The tray is the head of a solar toy robot and holds its panel; 100,000 a year. Datum is the neck axis, with y back and z up.

- Neck: two links with inner faces at x = ±4.5 and outer faces at ±9.5 press onto it by 4 mm holes on the datum axis.
- Panel: 40 x 54 x 2.2 mm, of which 0.1 mm is a busbar proud of its face, centred at y = -11.2, face at z = 11.4, on foam 2 mm thick to be squeezed by about 30 %. Spring terminals, 3 mm thick, lie behind it at x = ±10, and plugs enter from the rear.
- Eyes: hexagon pegs, 4.08 mm over corners, rise from z = 3.6 to 7.6 at (±14.8, -35.5).
- Cover: skirts at x = ±23.6 with barbs 4 mm wide reaching in to ±22.8 at y = -33.5, tops at z = 8. Two 2.58 mm hexagon pegs drop 3.5 mm from z = 11.4 at (±16, 19).

I mould the tray in ABS, 46.8 mm wide where the cover's skirts pass, which leaves them 0.2 mm each side. Its floor tops out at z = 7.9. That leaves 1.4 mm under the panel, and squeezes the 2 mm foam by 30 %. Ribs hold the panel with 0.2 mm at its sides and rear, and two notches in the back wall let the plugs in.

The neck pegs stand on a lug below the floor and point sideways, which would normally need slides. I cut a 20.4 x 9 mm window in the floor over them. The mould reaches through it to form the pegs, and the links' upper ends fit within its width. If the lug's side faces narrowed downward by 0.6° all the way from the floor, they would drag: over the pegs that is an undercut of 0.08 mm to the mould half that leaves through the window. So within the window those faces narrow upward, from x = ±4.12 at the pegs' axis to ±4.03 at z = 7.9, and only below the axis do they narrow downward.

The eyes press into 4 mm holes in bosses that start at z = 3.6. Recesses 0.7 mm deep in the side walls give the cover's barbs a ledge at z = 8.05, and 2.5 mm holes grip its pegs. Two hexagon pegs also stand on each side, at the level of the mould's parting.

The model, in CadQuery:

```python
"""Tray."""

import math
import cadquery as cq

pitch, hole_d, thick = 7, 4, 5
half = pitch / 2                    # half a link's width, and the radius of its ends
wall = 1.5
lead = 0.3
taper = 1
gap = 0.5                           # a pin's collar between two links
grip = 0.08
pin_leg = 4.5
rib_x = (5, 9.5)
inner_shoulder_x = rib_x[1] + gap
neck_x = inner_shoulder_x - gap - thick

tray_half, tray_front, tray_back, tray_floor, tray_top = 23.4, -40, 22.8, 6.4, 11.4
tray_pegs, tray_peg_z, tray_peg_out = (3.2, 10), 7.5, 28
frame_half = 25.2
tray_flare, flare_top = [(tray_half - 1, 13.2), (frame_half, 15.6), (frame_half - 0.8, tray_back - 0.1), (tray_half - 1, tray_back - 0.1)], 10
hook_y, hook_w, hook_depth, hook_z = -33.5, 4, 0.6, 8
frame_pegs, frame_peg_d = [(-16, 19), (16, 19)], 2.5
panel_size = (40, 54, 2.2)
panel_y = -11.2
terminal_x = 10
lug_window, lug_half = (20.4, 9), neck_x - 0.3
eye_x = 14.8
eye_socket_y = -35.5


def outline(points):
    return cq.Sketch().polygon(points + points[:1])


def oblong(x0, x1, y0, y1, r=0):
    sketch = cq.Sketch().push([((x0 + x1) / 2, (y0 + y1) / 2)]).rect(x1 - x0, y1 - y0).reset()
    return sketch.vertices().fillet(r).reset() if r else sketch


def drafted(sketch, start, end, angle=taper):
    """The sketch drawn from level start to level end, narrowing as it goes."""
    return cq.Workplane("XY", origin=(0, 0, start)).placeSketch(sketch).extrude(end - start, taper=angle)


def bore(part, points, low, high, diameter=hole_d):
    """Through holes with a lead-in at both mouths."""
    r = diameter / 2
    profile = [(0, low), (r + lead, low), (r, low + lead), (r, high - lead), (r + lead, high), (0, high)]
    pin = cq.Workplane("XZ").polyline(profile).close().revolve(360, (0, 0), (0, 1))
    for x, y in points:
        part = part.cut(pin.translate((x, y, 0)))
    return part


def peg(origin, side, length=pin_leg, root=0.5, hole=hole_d):
    """The kit's hexagon peg. It grips a round hole with its corners, which crush a little and so spare the hole's wall."""
    x, y, z = origin
    return (
        cq.Workplane("YZ", origin=(x - side * root, y, z))
        .polygon(6, hole + grip)
        .extrude(side * (root + length))
        .faces(">X" if side > 0 else "<X")
        .edges()
        .chamfer(hole / 10)
    )


eye_sockets = [(side * eye_x, eye_socket_y) for side in (1, -1)]

floor, inner = tray_floor + wall, tray_half - wall

plan = outline([(2 - tray_half, tray_front), (tray_half - 2, tray_front), (tray_half, tray_front + 2), (tray_half, tray_back), (-tray_half, tray_back), (-tray_half, tray_front + 2)])
part = drafted(plan, tray_peg_z, tray_top).union(drafted(plan, tray_peg_z, -2))
for side in (1, -1):
    flare = outline([(side * x, y) for x, y in tray_flare[::side]])
    part = part.union(drafted(flare, tray_peg_z, flare_top)).union(drafted(flare, tray_peg_z, 0))

tray_skirt = (
    cq.Workplane("YZ")
    .moveTo(tray_front, 7)
    .lineTo(tray_front + 3, 4)
    .lineTo(-31.5, 4)
    .lineTo(-27, 0.5)
    .lineTo(-22, -1)
    .threePointArc((-6, 0), (7.3, 3.8))
    .lineTo(tray_back, 6.2)
    .lineTo(tray_back, 20)
    .lineTo(tray_front, 20)
    .close()
    .extrude(30, both=True)
)
part = part.intersect(tray_skirt)
part = part.cut(drafted(oblong(-inner, inner, tray_front + wall, tray_back - wall, 1), tray_top, floor))
part = part.cut(drafted(oblong(-inner + 0.2, inner - 0.2, tray_front - 1, tray_back + 1), -2, tray_floor))

lip = oblong(-6, 6, tray_front - 2, tray_front + 1, 0.8)
part = part.union(drafted(lip, tray_peg_z, tray_peg_z + wall)).union(drafted(lip, tray_peg_z, tray_floor))

# The lug for the neck, under a window
lug_top = lug_half - 2 * floor * math.tan(math.radians(0.6))  # half its width at the floor; in the window it is widest at the pegs' axis
lug = oblong(-lug_half, lug_half, -lug_window[1] / 2 - wall, lug_window[1] / 2 + wall)
part = part.union(drafted(lug, floor, -half, 0.6))
lug_end = (
    cq.Workplane("YZ")
    .polyline([(-8, 1), (-half, -1.5), (-1.5, -half - 0.1), (1.5, -half - 0.1), (half, -1.5), (8, 1), (8, -6), (-8, -6)])
    .close()
    .extrude(6, both=True)
)
part = part.cut(lug_end)
part = part.cut(drafted(oblong(wall - lug_half, lug_half - wall, -3.6, 3.6, 0.6), floor, 0.2))

# The recess in the tray's side that a barb of the cover clicks into, wider toward the bottom
hook_top = hook_z + 0.05
hook_spread = 2 * hook_top * math.tan(math.radians(0.6))

for side in (1, -1):
    # The window beside the lug, shaped like the mould that leaves through it: above the pegs' axis the lug narrows upward
    x0, x1 = sorted((side * lug_top, side * lug_window[0] / 2))
    part = part.cut(drafted(oblong(x0, x1, -lug_window[1] / 2, lug_window[1] / 2), floor, -half, 0.6))
    part = part.union(peg((side * (neck_x - 0.2), 0, 0), side, pin_leg + 0.4))
    for y in tray_pegs:
        origin = (side * tray_half, y, tray_peg_z)
        collar = (
            cq.Workplane("XY", origin=origin)
            .polyline([(side * x, r) for x, r in [(-0.5, 0), (-0.5, 2.7), (0.2, 2.7), (1.2, 2.2), (1.2, 0)]])
            .close()
            .revolve(360, (0, 0), (1, 0))
        )
        part = part.union(peg(origin, side, tray_peg_out - tray_half)).union(collar)
    for y in (-26, 6):  # ribs that locate the panel
        x = side * (panel_size[0] / 2 + 1.2)
        part = part.union(drafted(oblong(x - 1, x + 1, y - 0.6, y + 0.6), floor, tray_top - 0.3))
    ledge = (
        cq.Workplane("XY", origin=(side * tray_half, hook_y, 0))
        .rect(2 * (hook_depth + 0.1) + hook_spread, hook_w + 1 + hook_spread)
        .extrude(hook_top, taper=0.6)
    )
    part = part.cut(ledge)
    x = side * terminal_x
    part = part.cut(drafted(oblong(x - 2, x + 2, tray_back - 3, tray_back + 1), tray_top, floor))

panel_end = panel_y + panel_size[1] / 2
part = part.union(drafted(oblong(-5, 5, panel_end + 0.2, panel_end + 1.4), floor, tray_top - 0.3))

part = part.union(drafted(cq.Sketch().push(eye_sockets).circle((pitch + 0.2) / 2), tray_floor, half + 0.1))
part = bore(part, eye_sockets, half + 0.1, floor)
part = bore(part, [(-3, eye_socket_y), (3, eye_socket_y)], tray_floor, floor)
part = part.union(drafted(cq.Sketch().push(frame_pegs).circle(5.2 / 2), floor, tray_top))
part = bore(part, frame_pegs, tray_floor, tray_top, frame_peg_d)

result = part
```
